- Keeps loose leads off the spinning outer rotor of a flat motor in a robot arm's joint.
- Datum: the motor's mounting face; distances run backward along its axis.
- Rotor: 90 mm in diameter, from 8 to 27 mm, about 1,470 rpm; it needs cooling air.
- Three spacers, 7 mm in diameter and 28 mm long, stand on a 98 mm circle at 30, 150 and 270 degrees.
- Behind them, from 28 to 31 mm, lies a brake carrier: a 62 mm disc with three 12 mm arms to the spacers.
- At 90 degrees a connector tab, 32 mm wide, sticks out from 5 to 7 mm. Its socket, 24 mm wide, runs on to 16 mm, from 48 mm off the axis outward.
- Leads of 3 to 6 mm pass outside and need tying at 225 and 315 degrees.
- Room: 58 mm from the axis, but only 54.5 mm at 270 degrees.
- Three a year.

I make a cup that needs no screws of its own. Three eyes slide over the spacers, and the brake carrier shuts them in with 0.2 mm of play.

The bore is 92 mm, 1 mm clear of the rotor all round, and the wall is 1.5 mm. The floor is a 2 mm ring lying in the same layer as the carrier, with slots for its arms, so the guard adds no length to the joint. A gap at 90 degrees, 33 mm wide, lets the connector tab out.

Eight vents pass air. They are 2 mm wide, narrower than the thinnest lead, so nothing can be drawn in. Two slotted lugs outside take the cable ties. The eyes reach furthest, to 54 mm from the axis.

Thin walls, eyes, slots and lugs in one piece suit laser sintering in PA12. It needs no tool for three pieces and no supports, and it does not conduct if it touches the connector.

The model, in build123d:

```python
"""Rotor guard. A cup over the rotor's bell, threaded on the three standoffs and shut in by the carrier; the leads are tied to its lugs. The motor's mounting face lies at z = -48, and backward is toward -z."""

from build123d import *

MOTOR_Z = -48
CARRIER_Z = -76
MOTOR_D = 90
STANDOFF_PCD = 98
BRAKE_D = 56
GUARD_BORE, GUARD_D, GUARD_EYE, GUARD_VENT, GUARD_VENTS = MOTOR_D + 2, MOTOR_D + 5, 9.6, (2, 14), (-15, 0, 15, 60, 120, 165, 180, 195)  # keeps the leads off the rotor
GUARD_LUGS, GUARD_LUG_Z, GUARD_LUG_H = (225, 315), -71, 4.6
LOW, HIGH = (Align.CENTER, Align.CENTER, Align.MIN), (Align.CENTER, Align.CENTER, Align.MAX)
FLIP = Rot(180, 0, 0)


def circle_of(count, d, start=0, z=0):
    return [Rot(0, 0, start + 360 * k / count) * Pos(d / 2, 0, z) for k in range(count)]


def under(places):
    return [place * FLIP for place in places]


def drill(places, d, deep):
    with Locations(*places):
        Cylinder(d / 2, deep, align=HIGH, mode=Mode.SUBTRACT)


def block(x0, x1, y0, y1, z0, z1, edge=0, mode=Mode.ADD):
    with BuildPart(mode=Mode.PRIVATE) as piece:
        with Locations(((x0 + x1) / 2, (y0 + y1) / 2, (z0 + z1) / 2)):
            Box(abs(x1 - x0), abs(y1 - y0), abs(z1 - z0))
        if edge:
            fillet(piece.edges(), edge)
    add(piece.part, mode=mode)


def stub(place, d, long):
    with Locations(place):
        Cylinder(d / 2, long, align=LOW)


def turn(points, mode=Mode.ADD):
    """Revolves the half section (r, z) about z; a third number is the radius of the arc that leads to that point."""
    with BuildSketch(Plane.XZ, mode=Mode.PRIVATE) as sketch:
        with BuildLine():
            for a, b in zip(points, [*points[1:], points[0]]):
                RadiusArc(a[:2], b[:2], b[2]) if len(b) > 2 else Line(a[:2], b)
        make_face()
    revolve(sketch.sketch, Axis.Z, mode=mode)


STANDOFFS = under(circle_of(3, STANDOFF_PCD, 30, MOTOR_Z))
TIE_LUGS = [Rot(0, 0, a - 90) * Pos(0, GUARD_D / 2, GUARD_LUG_Z) for a in GUARD_LUGS]

bore, r, mouth, back = GUARD_BORE / 2, GUARD_D / 2, MOTOR_Z - 0.2, CARRIER_Z - 2
with BuildPart() as piece:
    turn([(bore, mouth), (r, mouth), (r, back + 1), (r - 1, back), (BRAKE_D / 2 + 3.5, back), (BRAKE_D / 2 + 3.5, CARRIER_Z), (bore, CARRIER_Z)])
    for place in STANDOFFS:
        stub(place * Pos(0, 0, 0.2), GUARD_EYE, mouth - CARRIER_Z)
    drill([Pos(0, 0, MOTOR_Z)], GUARD_BORE, MOTOR_Z - CARRIER_Z)
    drill([p * FLIP for p in STANDOFFS], 7.3, MOTOR_Z - CARRIER_Z)
    with Locations(*circle_of(3, STANDOFF_PCD - 10, 30, CARRIER_Z)):  # room for the carrier's arms
        Box(30, 12.8, 4, align=HIGH, mode=Mode.SUBTRACT)
    block(-16.5, 16.5, 30, 60, MOTOR_Z - 7.5, MOTOR_Z, mode=Mode.SUBTRACT)  # room for the connector tab
    with Locations(*[Rot(0, 0, a) * Pos(r, 0, CARRIER_Z + 2) for a in GUARD_VENTS]):  # vents, narrower than any lead
        Box(6, *GUARD_VENT, align=LOW, mode=Mode.SUBTRACT)
    with Locations(*TIE_LUGS):
        with Locations((0, GUARD_LUG_H / 2 - 0.5, 0)):
            Box(8, GUARD_LUG_H + 1, 5)
        with Locations((0, 1.6, 0)):
            Box(4, 3, 5, mode=Mode.SUBTRACT)

result = piece.part
```
